- Bearing under the head of a scissors' pivot screw. The screw turns with one blade while the other blade turns beneath it.
- Screw head: 5.1 mm across, with a straight side 1.0 mm high. The washer must stay on the head when the screw is out.
- Journal below the head: 3.46 mm across, 2.2 mm long.
- Blade beneath: flat hardened steel, 2.2 mm thick. The journal's end must stay at least 0.3 mm short of its far side.
- Surrounding handle: a 6.4 mm recess that turns round the washer and must not touch it.
- The handle's surface is 1.7 mm above the blade; the head, 1.4 mm high in all, may stand at most 0.5 mm proud.
- Clamp force: 7 to 20 N, with smooth, even drag.
- Oil, water and disinfectant. 4,000 a year.

Smooth drag on steel with little oil points to nylon, PA6, turned from rod.

The washer is a cup, so it carries its own fixing: its 5.0 mm bore is pressed on the 5.1 mm head. The 1.0 mm deep rim covers the head's straight side. Outside it is 6.0 mm across as turned and about 6.1 mm once the head has stretched it, which leaves about 0.15 mm a side in the recess for swelling and for the play of the pivot.

The floor is 0.5 mm thick. It holds the journal's end 0.5 mm short of the blade's far side, and the head stands only 0.2 mm proud of the handle. Its 3.7 mm hole clears the journal. Under the head 20 N spreads over 9.7 mm², about 2 MPa, which is low for nylon.

The model, in OpenSCAD:

```openscad
// Washer.

$fn = 96;

recess_d = 6.4;  // round the washer, in the finger handle
head_d = 5.1;
washer_floor = 0.5;
washer_height = 1.5;
// the cup grips the head, slides on the finger blade, and turns clear of the recess
washer_d = recess_d - 0.4;
washer_cup = head_d - 0.1;
washer_bore = 3.7;

eps = 0.01;

module washer() {
    difference() {
        cylinder(d = washer_d, h = washer_height);
        translate([0, 0, -eps])
            cylinder(d = washer_bore, h = washer_height + 2 * eps);
        translate([0, 0, washer_floor])
            cylinder(d = washer_cup, h = washer_height - washer_floor + eps);
    }
}

washer();
```
